On each rail of a sample stage, a block joins the ball carriage to a steel plate 42 mm above it and, on driven rails, to the lead nut. Taking the centre of the carriage's 42 × 32 mm top as datum, four M3 screws pass from plate to carriage at ±10 mm along and ±12.5 mm across, and the screw axis runs lengthwise 12 mm up. The nut has a 10.2 mm body, a 22 mm flange 3.5 mm thick and two M3 screws 8 mm above and below its axis; it pushes with up to 50 N, and nothing may reach past the carriage's ends, which meet the stops. Four go into each of 400 instruments a year.

This is a spacer that also takes the nut's push, so flat, parallel ends matter more than strength. A 28 × 32 × 42 mm block of 6061-T6 is milled square, then drilled and tapped.

The length follows from the stops. With the block centred, the nut's flange and its 3 mm screw heads end 20.5 mm from the middle, 0.5 mm inside the carriage's end. The carriage therefore meets the stop first.

The nut's body enters a 10.4 mm bore. Four 3.6 mm holes run the full 42 mm, nearly twelve diameters, so they are drilled from both ends; their 0.6 mm of play over M3 absorbs the mismatch. All four blocks are alike. The one on the undriven rail simply leaves its nut bore empty.

The model, in build123d:

```python
"""Nut block. x runs along the rail, and z = 0 is the rail's seat, 16 below the carriage's top."""

from build123d import *

UP = (0, 0, 1)
BACK = (0, 1, 0)
LEFT = (-1, 0, 0)
RIGHT = (1, 0, 0)
CUT = Mode.SUBTRACT
PITCH = {3: 0.5, 4: 0.7, 5: 0.5, 6: 1, 6.35: 0.907, 10: 1}  # of the tapped holes
CARRIAGE_TOP = 16
SCREW_Z = 28
BLOCK_TOP = 58


def at(x, y, z, way=UP, across=None):
    """A place whose z axis points along way."""
    return Plane((x, y, z), x_dir=across or (BACK if way[0] else RIGHT), z_dir=way).location


def grid(xs, ys, zs, way=UP):
    return [at(x, y, z, way) for x in xs for y in ys for z in zs]


def on(bases, places):
    return [base * place for base in bases for place in places]


def sunk(places, depth):
    return on(places, [Pos(0, 0, -depth)])


NUT_HOLES = grid([-17.5], [0], (SCREW_Z - 8, SCREW_Z + 8), LEFT)
RIDER_HOLES = grid((-10, 10), (-12.5, 12.5), [BLOCK_TOP])


def outline(corners):
    """A face through corners (u, v) or (u, v, radius)."""
    with BuildSketch(mode=Mode.PRIVATE) as sketch:
        Polygon(*[c[:2] for c in corners], align=None)
        for u, v, *radius in corners:
            if any(radius):
                fillet(sketch.vertices().sort_by_distance((u, v, 0))[0], *radius)
    return sketch.face()


def slab(plane, shape, span, mode=Mode.ADD):
    """Extrudes a face or list of corners, drawn on a main plane, between two coordinates."""
    way, face = Vector(*map(abs, plane.z_dir)), outline(shape) if isinstance(shape, list) else shape
    extrude(Pos(way * min(span)) * plane.location * face, max(span) - min(span), dir=way, mode=mode)


def oblong(us, vs, r=0):
    return [(us[0], vs[0], r), (us[1], vs[0], r), (us[1], vs[1], r), (us[0], vs[1], r)]


def block(xs, ys, zs, mode=Mode.ADD, r=0):
    slab(Plane.XY, oblong(xs, ys, r), zs, mode)


def rod(places, d, length, mode=Mode.ADD):
    """Cylinders that stand on the places; with a negative length they hang from them."""
    with Locations(*sunk(places, -length / 2)):
        Cylinder(d / 2, abs(length), mode=mode)


def drill(places, d, depth):
    rod(places, d, -depth, CUT)


def tap(places, m, depth):
    drill(places, m, depth)
    drill(places, m - PITCH[m], depth + 3 * PITCH[m])


with BuildPart() as nut:
    block((-14, 14), (-16, 16), (CARRIAGE_TOP, BLOCK_TOP))
    drill([at(-14, 0, SCREW_Z, LEFT)], 10.4, 28)
    drill(RIDER_HOLES, 3.6, BLOCK_TOP)
    tap(NUT_HOLES, 3, 11.5)

result = nut.part
```
